A robot's shoulder drive turns its link through this piece, which must also measure the torque, twice and independently, with foil gauges 6 × 4 mm. Make it for 1,000 a year.

z = 0 is the reducer's output face.
- Output: Ø60 recess 1 mm deep, twelve M6 on Ø88 from 15°, a 4 mm pin at radius 44, 90°. The fixed housing round it, Ø140, ends at −1. The input shaft spins in its middle, Ø55, and ends at +1.
- Link: Ø160 bore, a ledge at z = 18 outside Ø132, twelve M6 on Ø146 from 0°, a 4 mm dowel at radius 73, 15°.
- Cable tube: Ø34, fixed in this piece and ending at z = 22. Wires leave it and must not chafe.
- Circuit board: underside at z = 26, 1.6 mm thick, bore Ø26, three M3 posts on Ø50 at 0°, 135° and 225°.

Torque is 365 N m standing, 841 N m at peak, with about 45 N m of tilt.

The disc must flex under torque and resist tilt, so hub and rim are joined by twelve spokes, thin round the circle and deep along the axis: 2.8 × 12 mm, 12 mm long, at 60 mm mean radius.

Standing torque puts 365,000 / (60 × 12) ≈ 507 N on each. Bending is 507 × 6 / 15.7 mm³ ≈ 194 MPa, and about 450 MPa at peak. Tilt adds about 11 MPa. I take 17-4PH bar, already aged, which yields near 1,000 MPa. It is turned and its windows milled, with no furnace to distort the fits.

Corners of 2.5 mm radius leave 7 mm of flat flank, enough for a 6 mm foil. Opposite spokes serve one channel.

The hub is 18 mm thick. A Ø57 recess in its underside, 1.5 mm deep, clears the end of the input shaft by 0.5 mm. Rim and spokes start 6 mm above the output face, clear of the fixed housing. Pilots centre both sides.

The tube bonds into a 34.1 mm seat. Above it a 19 mm throat with 1.5 mm edge radii rises through the board and keeps wires off its edge.

CAD program (FreeCAD, mm):

```python
"""Heavy torque sensor. The reducer's output face, z = 0 in the brief, is at z = 30 here."""

import math
import FreeCAD as App
import Part
from FreeCAD import Vector

PITCH = {3: 0.5, 4: 0.7, 5: 0.8, 6: 1, 9: 0.75, 10: 1, 12: 1}  # M9 to M12 are fine threads
CLEAR = {3: 3.4, 4: 4.5, 5: 5.5, 6: 6.6, 12: 13.5}
PLAY = 0.04  # of the hub's pilot in the output's recess
CAST_PLAY = 0.1  # of pilots in the links' milled bores
LEAD_IN = 0.5
DOWEL_D = 4
DOWEL_FREE = 0.03
PIN_HOLE = 4.05
BOLTS = 12
BOLT_START = 15
SPOKES, SPOKE_START = 12, 15
COLLAR_H = 6
THROAT_D, THROAT_H, THROAT_R = 19, 11, 1.5  # where the harness leaves a sensor: widest bore, height over its back, and radius of its edges
BOARD_PCD = 50
BOARD_POSTS = (225, 135, 0)

# The drive of this piece
output_z, shaft_d, tube_d = 30, 55, 34
hub_pcd, hub_n, screw = 88, 12, 6
sensor_d, sensor_pcd, rim_start = 160, 146, 0
sensor_t, sensor_rim = 18, 12
window, spoke_w, spoke_r = (54, 66), 2.8, 2.5

sensor_z = output_z + sensor_t
web_z = sensor_z - sensor_rim
hub_start = 180 / hub_n
tube_top = sensor_z + COLLAR_H - 2

AXIS = Vector(0, 0, 1)


def polar(radius, angle):
    return radius * math.cos(math.radians(angle)), radius * math.sin(math.radians(angle))


def circle_of(pcd, count, start=0):
    return [polar(pcd / 2, start + 360 * k / count) for k in range(count)]


def turned(profile):
    """A solid of revolution through (diameter, z) corners; a third item is a point on the arc that leads to that corner."""
    edges = []
    for a, b in zip(profile, profile[1:] + profile[:1]):
        start, end = Vector(a[0] / 2, 0, a[1]), Vector(b[0] / 2, 0, b[1])
        if len(b) > 2:
            middle = Vector(b[2][0] / 2, 0, b[2][1])
            edges.append(Part.Arc(start, middle, end).toShape())
        else:
            edges.append(Part.LineSegment(start, end).toShape())
    return Part.Face(Part.Wire(edges)).revolve(Vector(0, 0, 0), AXIS, 360)


def drilled(points, d, depth):
    """Holes down from the sensor's back."""
    return [Part.makeCylinder(d / 2, depth, Vector(x, y, sensor_z - depth)) for x, y in points]


def tapped(points, d, depth):
    """Blind threads down from the sensor's back; the tap drill goes two pitches further."""
    core, end = d - PITCH[d], depth + 2 * PITCH[d]
    hole = turned([(0, 0), (d, 0), (d, -depth), (core, -depth), (core, -end), (0, -end - 0.18 * core)])
    return [hole.translated(Vector(x, y, sensor_z)) for x, y in points]


def throat():
    """The rounded mouth on which the harness bears. Over a wide tube it rises through the board, and keeps the harness off the board's edge."""
    r, bore, top, crest = THROAT_R, THROAT_D, sensor_z + COLLAR_H, sensor_z + THROAT_H
    inset = r * (1 - math.sqrt(0.5))
    return [(bore + 4 * r, top), (bore + 4 * r, crest - r), (bore, crest - r, (bore + 2 * r, crest)),
            (bore, tube_top + r), (bore + 2 * r, tube_top, (bore + 2 * inset, tube_top + inset))]


def sensor_profile():
    hub, rim, nose, seat = 2 * window[0] - 2, sensor_d - CAST_PLAY, shaft_d + 5 - PLAY, tube_d + 0.1
    collar, top = tube_d + 5, sensor_z + COLLAR_H
    return [(shaft_d + 2, output_z - 0.8), (nose - 0.6, output_z - 0.8), (nose, output_z - 0.5), (nose, output_z),
            (hub, output_z), (hub, web_z), (rim - 1, web_z), (rim, web_z + 0.5),
            (rim, sensor_z - LEAD_IN), (rim - 1, sensor_z), (collar, sensor_z), (collar, top - 0.5), (collar - 1, top), *throat(),
            (seat, tube_top), (seat, output_z + 2), (seat + 1, output_z + 1.5), (shaft_d + 2, output_z + 1.5)]


def windows():
    """The windows between a sensor's spokes."""
    base = Vector(0, 0, web_z)
    ring = Part.makeCylinder(window[1], sensor_rim, base).cut(Part.makeCylinder(window[0], sensor_rim, base))
    spoke = Part.makeBox(20, spoke_w, sensor_rim, Vector(sum(window) / 2 - 10, -spoke_w / 2, web_z))
    gaps = ring.cut([spoke.rotated(Vector(0, 0, 0), AXIS, 360 * k / SPOKES) for k in range(SPOKES)])
    rounded = []
    for gap in gaps.Solids:
        corners = [e for e in gap.Edges if e.BoundBox.ZLength > sensor_rim / 2]
        rounded.append(gap.makeFillet(spoke_r, corners).rotated(Vector(0, 0, 0), AXIS, SPOKE_START))
    return rounded


rim_screws = circle_of(sensor_pcd, BOLTS, rim_start)
rim_dowel = polar(sensor_pcd / 2, BOLT_START - rim_start)
hub_dowel = (0, hub_pcd / 2)
board_posts = [polar(BOARD_PCD / 2, angle) for angle in BOARD_POSTS]

sensor = turned(sensor_profile())
sensor = sensor.cut(windows())
sensor = sensor.cut(drilled(rim_screws + circle_of(hub_pcd, hub_n, hub_start), CLEAR[screw], sensor_t))
sensor = sensor.cut(drilled([rim_dowel], DOWEL_D + DOWEL_FREE, sensor_t) + drilled([hub_dowel], PIN_HOLE, sensor_t))
sensor = sensor.cut(tapped(board_posts, 3, 7))

result = sensor
Part.show(result)
```
